- End cap of a prosthetic index finger. It touches what the hand picks up, and hides the ends of two lines.
- It sits on a round ABS face of 12.5 mm diameter, with a central spigot 8 mm across at its foot, 7.8 mm at its top and 1.5 mm high.
- Two knots in 0.8 mm braid lie on top of the spigot, 1.8 mm to either side of its centre.
- Room beyond the face: 13 mm.
- When the motor stalls with the finger bent, the tip presses on an object with up to 27 N.
- It goes on last, after the knots are tied. Yearly number: 30.

The knots need a hollow, and a hollow in a small print needs a roof. I bore the cap 8.2 mm for the spigot, 4.5 mm deep, which leaves 3 mm of height above it for the knots. The bore then closes in a 45° cone. Printed standing on its open end, the cap needs no support inside.

Outside it matches the finger's 12.5 mm and runs into a dome, 11 mm long in all. The wall is about 2.1 mm at the open end and 1.3 mm under the nail, and the nose 2.4 mm on the axis, stout enough for 27 N.

ABS bonds well to the link's ABS, so the cap is glued on. The spigot centres it and takes the side load. A broken line therefore costs a new cap, which is a small print. A sloping flat on the back makes a fingernail, and a 0.4 mm chamfer marks the seam.

The model, in CadQuery:

```python
"""Index finger tip.

x runs along the finger from its knuckle pin: the round face that the cap sits on is at x = 61, and the cap ends at x = 72.
The nail is on the -z side.
"""

import cadquery as cq

SEAT = 0.2  # play of the bore on the spigot's foot, across the diameter
FAR = 90  # reach of a cutter that passes right through
links, tip_d, tip_l = (31, 20, 21), 12.5, 11
SPIGOT_D = 8
KNOT_ROOM = 4.5
TIP_SEAM = 0.4

end = sum(links)
r, start, bore = tip_d / 2, end - tip_l, (SPIGOT_D + SEAT) / 2
dome = min(1.35 * r, tip_l - 2)

cap = (
    cq.Workplane("XY")
    .moveTo(start + KNOT_ROOM + bore, 0)
    .lineTo(end, 0)
    .ellipseArc(dome, r, 0, 90, startAtCurrent=True)
    .lineTo(start + TIP_SEAM, r)
    .lineTo(start, r - TIP_SEAM)
    .lineTo(start, bore + 0.3)
    .lineTo(start + 0.3, bore)
    .lineTo(start + KNOT_ROOM, bore)
    .close()
    .revolve(360, (0, 0, 0), (1, 0, 0))
)

nail = (
    cq.Workplane("XZ")
    .polyline([(start + 3, -r - 1), (start + 3, 0.5 - r), (end, 2.2 - r), (end, -r - 1)])
    .close()
    .extrude(FAR / 3, both=True)
)

result = cap.cut(nail)
```
